This cover closes the outer face of a robot's drive wheel and hides the wheel screw. Someone servicing the wheel must be able to take it off and put it back many times; a pet's paw must not.

Datum: the wheel's axis, with z = 0 at the tyre's inner side, pointing outward.

- Hub: an open dish with a bore of radius 29.4 at its rim, z = 22.3. Four catches stand inside it, between |x| = 15.7 and 21.3, mirrored in x and y. Each has a lip of radius 28.8 whose sloping underside starts at z = 12.7.
- Inside the dish, ribs reach z = 8 and the screw's head z = 10.6.
- Tyre: ends at z = 24, with a recess of radius 32.95 from z = 22.2.

The cap may stand out to z = 27.65, where the robot is 171.3 mm wide. It turns at up to 382 rpm and brushes along furniture. We need 100,000 a year.

Snap arms let the cap come off without a tool of its own, so it is moulded in ABS, which is springy enough and takes a clean surface.

Four arms about 1.2 mm thick reach from z = 20.6 down to the catches. Their barbs overlap the lips by 0.4 mm. Over a length of 8.3 mm that strains the root by 1.5 × 1.25 × 0.4 / 8.3² = 1.1%, low enough for repeated use. The barbs slope at 45° on their holding side, so a firm prise releases them. Two slides in the mould form them.

A pilot ring of radius 29.25 enters the hub's bore with about 0.15 mm to spare. It centres the cap and takes side knocks off the arms.

The dome is 1.6 mm thick out to a radius of 27.4 and rises to z = 27.65, so it slides along furniture without a corner to catch. Beyond that radius its rim is solid, 3.0 mm thick falling to 2.1 mm, and with the pilot ring under it a sink mark may show on the outer face. Before the mould is cut, pockets from below must thin the rim to 1.6 mm between the arms, from a radius of 27.4 to 31. Radial ribs 0.9 mm thick and about 8 mm apart stay between the pockets, with the pilot ring's outline, to centre the cap and rest on the hub's rim. Over the arms the slides leave no room for pockets; a fine texture on the outer face makes a mark there less visible. Its edge, of radius 32.4, sits in the tyre's recess. Four marks 0.25 mm deep show that the wheel turns.

The part in build123d (millimetres):

```python
"""Wheel cap."""

import math
from build123d import *

THIN = 1.6
DRAFT = 0.6
TYRE_W = 24
HUB_R = 31
CAP_R = 32.4
CAP_CROWN = 27.65
CAP_MARKS = 4
CAP_CATCH, CAP_ARM, CAP_ARM_X = 12.3, HUB_R - 2.3, (16, 21)  # height, radius and place of the cap's four snap arms


def tan(degrees):
    return math.tan(math.radians(degrees))


def turned(*profile):
    """An (r, z) profile turned about z; a third figure is that corner's radius."""
    face = Face(Wire.make_polygon([(r, 0, z) for r, z, *_ in profile]))
    for r, z, radius in (p for p in profile if len(p) == 3):
        face = face.fillet_2d(radius, [face.vertices().sort_by_distance((r, 0, z))[0]])
    return Solid.revolve(face, 360, Axis.Z)


def post(d, root, tip, draft=DRAFT):
    """A drafted boss or core pin, d across at its tip."""
    return turned((0, root), (d / 2 + abs(tip - root) * tan(draft), root), (d / 2, tip), (0, tip))


def drafted(face, root, tip, draft=DRAFT):
    """A face on XY, extruded from root to tip and narrowing on the way."""
    face = face if face.normal_at().Z > 0 else -face
    solid = Solid.extrude_taper(face, (0, 0, abs(tip - root)), draft) if draft else Solid.extrude(face, (0, 0, abs(tip - root)))
    return Pos(0, 0, root) * (solid if tip > root else solid.mirror(Plane.XY))


def outline(points, r=0):
    face = Face(Wire.make_polygon(points))
    return face.fillet_2d(r, face.vertices()) if r else face


def rounded(x0, x1, y0, y1, r=0):
    return outline([(x0, y0), (x1, y0), (x1, y1), (x0, y1)], r)


def block(x0, x1, y0, y1, root, tip, r=0, draft=DRAFT):
    """A drafted rib, pad or pocket with these sizes at its tip."""
    grow = abs(tip - root) * tan(draft)
    return drafted(rounded(x0 - grow, x1 + grow, y0 - grow, y1 + grow, r and r + grow), root, tip, draft)


def pair(*solids):
    """Features on the +y side, and their mirror images on the -y side."""
    return [*solids, *(s.mirror(Plane.XZ) for s in solids)]


edge, skirt, rim = TYRE_W + 0.4, CAP_ARM, TYRE_W - 1.7

def dome(drop, r=CAP_R):
    ball = (CAP_R ** 2 + (CAP_CROWN - edge) ** 2) / (2 * (CAP_CROWN - edge))
    arc = [(x, 0, CAP_CROWN - drop - ball + math.sqrt(ball ** 2 - x ** 2)) for x in (0, r / 2, r)]
    side = Wire([Edge.make_three_point_arc(*arc), *Wire.make_polygon([arc[2], (r, 0, TYRE_W - 1.7), (0, 0, TYRE_W - 1.7), arc[0]], close=False).edges()])
    return Solid.revolve(Face(side), 360, Axis.Z)

with BuildPart() as marks:
    with PolarLocations(26.5, CAP_MARKS, start_angle=45):
        add(block(-3.2, 3.2, -0.9, 0.9, CAP_CROWN, TYRE_W, 0.4))
    add(dome(0.25), mode=Mode.SUBTRACT)
with BuildPart() as part:
    add(dome(0))
    fillet(part.edges().filter_by(GeomType.CIRCLE).filter_by(lambda e: e.is_closed).sort_by(Axis.Z)[-1], 0.7)
    add([dome(THIN, skirt) & post(2 * (skirt - 1.4), TYRE_W - 1.7, CAP_CROWN, 1), *marks.solids()], mode=Mode.SUBTRACT)
    # a pilot ring and four snap arms, whose sloped barbs let the cap be prised off for the wheel screw
    add(turned((skirt - 1.29, rim), (skirt + 0.55, rim), (skirt + 0.5, rim - 1.2), (skirt, rim - 1.7), (skirt - 1.25, rim - 1.7)))
    arm = turned((skirt - 1.25, rim - 1.7), (skirt, rim - 1.7), (skirt, CAP_CATCH + 0.5), (skirt + 0.5, CAP_CATCH), (skirt + 0.5, CAP_CATCH - 0.5), (skirt - 0.2, CAP_CATCH - 2),
                 (skirt - 1.1, CAP_CATCH - 2)) & block(*CAP_ARM_X, 0, CAP_R, rim, CAP_CATCH - 3)
    add(pair(arm.solid(), arm.solid().mirror(Plane.YZ)))

result = part.part
```
